Each wheel of a field rover is carried by a hollow swinging arm that encloses its gearmotor. The arm is split along the motor's axis; this is its lower half.

Datum: pivot centre on the split; x toward the wheel, y along the pivot, z away from the other half.
- Gearmotor: 25 mm diameter, 54 mm long, front face at x = 51.4, with a 7 mm boss and two M3 screws at y = ±8.5.
- Four M3 screws from the other half, at (42, ±20) and (0, ±19); their nuts sit on this side.
- Frame walls at y = ±34. At each end an M4 screw clamps a 6 mm bush, whose inner end lies at y = ±32.5, against a lock nut inside.
- Leads leave inboard through a grommet for a 7 mm hole in a 2 mm wall, no farther in than x = -22.
- Wheel load 50 N at x = 90; torque 1.08 N m.
- Mud and spray. 3,000 a year.

At 3,000 a year a mould pays, and it can form the motor bed, nut pockets and half holes in one shot. Glass-filled nylon gives the stiffness that the pivot and motor seats need.

The half is a T: a stem of 15 mm radius round the motor and a crossbar of 10 mm radius along the pivot. Closed, the stem is a tube of 30 mm outside and 25.2 inside. Less the drain groove in its bottom, 50 N x 90 mm / 1,300 mm³ gives 3.5 MPa, or about 10 if the halves slide on each other, so the walls of about 2.5 mm follow from moulding rather than strength.

The split on the motor's axis lets everything draw in one direction, with 1 degree of draft outside and 0.6 in the bore and on the necks' ends. Ears 3 mm thick take the outer screws. At the crossbar, hexagon pockets hold the nuts. The M4 lock nuts are trapped in the crossbar's ends, and a shallow recess centres each bush. The necks end at y = ±33.7, 0.3 mm short of the walls.

The split is a plain face without a seal, so spray can get in and the bed needs a drain. The arm rests with its wheel end 9 degrees down, and without a drain water could stand about 9 mm deep round the gearbox before it reached the hole for the motor's boss. A 5 mm hole through the bottom at x = 48.5, y = 0 lets it out at the low end. Over a 3 mm hole surface tension could hold back several millimetres of water, and mud would close it sooner. The gearbox lies over the hole with only 0.1 mm of room, so a round-bottomed groove 3 mm wide and 1 mm deep leads to it along the bottom of the bed from x = -10, behind the motor. That leaves 1.4 mm of wall under the groove, and both draw with the rest. The drain lets standing water out, but surface tension can still hold some 3 mm over the 5 mm hole and a film in the 0.1 mm gap round the gearbox, and spray and fine mud can still reach the motor.

CAD program (CadQuery, mm):

```python
"""Pod lower."""

import math
import cadquery as cq

M3_HOLE = 3.4
DRAFT, BORE_DRAFT, ROOT_R = 1, 0.6, 1
POD_WALL, TAIL_WALL = 2.5, 2
STEM_R, NOSE, TAIL, TAIL_HOLE = 15, 54, -14.5, 7
BAR_R, BAR_HALF, NECK_R, NECK_HALF, NECK_LEAD = 10, 26, 7.5, 33.7, 1  # 0.6 of end float between the frame's walls
NUT_SEAT, BUSH_SEAT, BUSH_PILOT = 30.5, 32.5, 6.1  # captive pivot nut, and the recess that centres the bush
EAR_X, EAR_Y, EAR_R, EAR_T = 42, 20, 5.5, 3
BOSS_Y, BOSS_R = 19, 5
BUSH_D = 6
BUSH_BORE = 4.2
GEARBOX_D = 25
MOTOR_HOLES = 17
MOTOR_BOSS = 7
DRAIN_X, DRAIN_D = 48.5, 5  # at the bed's low end when the arm rests
GROOVE_X, GROOVE_R, GROOVE_DEPTH = -10, 1.5, 1  # leads water under the motor to the drain


def tan(degrees):
    return math.tan(math.radians(degrees))


def half_round(r, x0, x1, draft=DRAFT):
    """The upper half of a round along x, with draft on its ends."""
    lean = 2 * r * tan(draft)
    rod = cq.Workplane("YZ", origin=(x0 - 1, 0, 0)).circle(r).extrude(x1 - x0 + 2)
    return (
        cq.Workplane("XZ")
        .polyline([(x0, 0), (x1, 0), (x1 - lean, 2 * r), (x0 + lean, 2 * r)])
        .close()
        .extrude(2 * r, both=True)
        .intersect(rod)
    )


POD_SCREWS = [(x, s * y) for x, y in ((EAR_X, EAR_Y), (0, BOSS_Y)) for s in (1, -1)]


def pod_skin():
    """One half of the T as a solid. Screw heads sit in the upper half's wells and nuts in the lower one's."""
    crossbar = (
        half_round(BAR_R, -BAR_HALF, BAR_HALF)
        .union(half_round(NECK_R, -NECK_HALF, NECK_HALF, BORE_DRAFT))
        .rotate((0, 0, 0), (0, 0, 1), 90)
    )
    ears = (
        cq.Workplane("XY", origin=(EAR_X, 0, 0))
        .slot2D(2 * EAR_Y + 2 * EAR_R, 2 * EAR_R, 90)
        .extrude(EAR_T, taper=DRAFT)
    )

    def is_root(edge):
        p = edge.positionAt(0.5)
        return abs(math.hypot(p.y, p.z) - STEM_R) < 0.01 and p.z > 0.1 and TAIL + 1 < p.x < NOSE - 1

    skin = (
        half_round(STEM_R, TAIL, NOSE)
        .union(crossbar)
        .edges()
        .filter(lambda e: abs(e.positionAt(0.5).y) > BUSH_SEAT and e.positionAt(0.5).z > 1)
        .chamfer(NECK_LEAD)
        .union(ears)
        .edges()
        .filter(is_root)
        .fillet(ROOT_R)  # roots of crossbar and ears
    )

    depth = BAR_R + 1 - EAR_T
    for s in (1, -1):
        nut = (
            cq.Workplane("XY", origin=(0, s * BOSS_Y, BAR_R + 1))
            .polygon(6, 2 * 2.95 / math.cos(math.pi / 6))  # M3 nut
            .workplane(offset=-depth)
            .polygon(6, 2 * (2.95 - depth * tan(DRAFT)) / math.cos(math.pi / 6))
            .loft(ruled=True)
        )
        skin = skin.cut(nut)
    return skin


def pod_room():
    """All that is hollow in a half: motor bed, crossbar, nut pockets and the half holes on the parting."""
    reach = BAR_HALF - POD_WALL
    room = half_round(GEARBOX_D / 2 + 0.1, TAIL + TAIL_WALL, NOSE - POD_WALL, BORE_DRAFT).union(
        half_round(BAR_R - POD_WALL, -reach, reach).rotate((0, 0, 0), (0, 0, 1), 90)
    )
    for s in (1, -1):
        boss = cq.Solid.makeCone(BOSS_R, BOSS_R + BAR_R * tan(DRAFT), BAR_R, pnt=cq.Vector(0, s * BOSS_Y, 0))
        room = room.cut(cq.Workplane(obj=boss))

    nut_top = 8.3 / 2 - 3.6 / tan(60)
    nuts = (
        cq.Workplane("XZ", origin=(0, NUT_SEAT, 0))
        .polyline([(-8.3 / 2, 0), (8.3 / 2, 0), (nut_top, 3.6), (-nut_top, 3.6)])  # half an M4 nut
        .close()
        .extrude(NUT_SEAT - reach + 0.2)
        .mirror("XZ", union=True)
    )
    room = room.union(nuts).intersect(
        half_round(NOSE, -NUT_SEAT, NUT_SEAT, BORE_DRAFT).rotate((0, 0, 0), (0, 0, 1), 90)
    )

    bush = half_round(BUSH_BORE / 2, NUT_SEAT - 1, NECK_HALF + 1).union(
        half_round(BUSH_PILOT / 2, BUSH_SEAT - BUSH_D * tan(BORE_DRAFT) / 2, NECK_HALF + 1, BORE_DRAFT)
    )
    for turn in (90, -90):
        room = room.union(bush.rotate((0, 0, 0), (0, 0, 1), turn))

    room = room.union(half_round(TAIL_HOLE / 2, TAIL - 1, TAIL + 3))
    room = room.union(half_round(MOTOR_BOSS / 2 + 0.1, NOSE - 4, NOSE + 1))
    for s in (1, -1):
        room = room.union(half_round(M3_HOLE / 2, NOSE - 4, NOSE + 1).translate((0, s * MOTOR_HOLES / 2, 0)))
    return room.union(cq.Workplane("XY").pushPoints(POD_SCREWS).circle(M3_HOLE / 2).extrude(EAR_T))


groove = half_round(GROOVE_R, GROOVE_X, DRAIN_X).translate((0, 0, GEARBOX_D / 2 + 0.1 + GROOVE_DEPTH - GROOVE_R))
drain = cq.Workplane("XY").center(DRAIN_X, 0).circle(DRAIN_D / 2).extrude(STEM_R + 1)

result = pod_skin().cut(pod_room()).cut(groove).cut(drain)
```
